Clear cover wanted for the position lamp on the end of a drone's arm. Light should leave forward and to all sides. Spray mist settles on the lamp in flight, and the drops should leave at its lower side instead of creeping back to the joint.

The cover stands on the floor of a round seat, which is the datum, z outward along the arm. The arm is nearly level. The seat is 5.5 mm deep, 40.84 mm across at the floor and 41.04 mm at the rim; the joint is bonded. Inside, on the same floor, lies a board 33 mm across and 1.6 mm thick, with three LEDs that take under 1 W in all. Nothing limits the cover beyond the seat.

It meets sun, rain, pesticides and knocks against branches and van doors. Six a drone, 18,000 a year.

Knocks decide the material: clear polycarbonate takes them where acrylic would crack. Sun yellows the plain sort, so the grade must be UV-stabilised. Solvents in some pesticides can craze it, which is still open: bonded samples must stand the mixes in use before the grade is settled. The cover is a cup, 27.5 mm high, with walls and roof of about 2 mm. It stands 22 mm out of its seat, so light leaves all round. The inside is 37 mm across at the foot and clears the 33 mm board.

The open end is 40.7 mm across, which leaves just under 0.1 mm a side for the bond. From there the outside widens to 41 mm at z 14 and then narrows again. The mould parts at that widest ring, so both halves release.

At the same height a forked tab points down, with two prongs that end 13 mm below the wall. Drops that run round the cup collect there and fall off clear of the joint. The tab is also where the plastic enters, which keeps the gate's mark out of the light.

The model, in FreeCAD:

```python
"""Lamp lens. Clear cap with a forked drip tab; z outward, the tab toward -y."""

import math

import FreeCAD as App
import Part
from FreeCAD import Vector

LAMP_L = 21
LAMP_SEAT_D = 41


def symmetric(half):
    """A closed outline from its right half."""
    return [*half, *((-x, y, *rest) for x, y, *rest in reversed(half) if x)]


def outline(points):
    """A closed outline through (x, y) or (x, y, corner radius)."""
    corners = []
    for i, (x, y, *rest) in enumerate(points):
        p = Vector(x, y, 0)
        if not rest:
            corners.append((p,))
            continue
        radius = rest[0]
        before = points[i - 1]
        after = points[(i + 1) % len(points)]
        a = (Vector(before[0], before[1], 0) - p).normalize()
        b = (Vector(after[0], after[1], 0) - p).normalize()
        half_angle = a.getAngle(b) / 2
        length = radius / math.tan(half_angle)
        middle = p + (a + b).normalize() * (radius / math.sin(half_angle) - radius)
        corners.append((p + a * length, middle, p + b * length))

    edges = []
    for corner, following in zip(corners, [*corners[1:], corners[0]]):
        if len(corner) == 3:
            edges.append(Part.Arc(*corner).toShape())
        edges.append(Part.LineSegment(corner[-1], following[0]).toShape())
    return Part.Face(Part.Wire(edges))


def pad(points, z0, z1):
    """Extrudes an outline from z0 to z1."""
    return outline(points).translated(Vector(0, 0, z0)).extrude(Vector(0, 0, z1 - z0))


def turned(profile):
    """Revolves (radius, height) points about the z axis."""
    face = outline(profile).rotated(Vector(0, 0, 0), Vector(1, 0, 0), 90)
    return face.revolve(Vector(0, 0, 0), Vector(0, 0, 1), 360)


LENS_TAB_Z, LENS_PRONG_X = 14, 5


def lens_room():
    r = LAMP_SEAT_D / 2 - 2
    return [(0, 0), (r, 0), (r - 0.45, LAMP_L + 3.5, 3), (0, LAMP_L + 4.5)]


r = LAMP_SEAT_D / 2
lens = turned([(0, 0), (r - 0.15, 0), (r, LENS_TAB_Z), (r - 0.5, LAMP_L + 5.5, 5), (0, LAMP_L + 6.5)])
x = LENS_PRONG_X
tab = pad(symmetric([(x - 2.4, -r - 4, 2), (x - 2.2, -r - 13, 1), (x + 2.2, -r - 13, 1), (x + 3, 3 - r)]), LENS_TAB_Z, LENS_TAB_Z + 2.2)
lens = lens.fuse(tab).removeSplitter()
lens = lens.cut(turned(lens_room())).removeSplitter()

result = lens
Part.show(result)
```
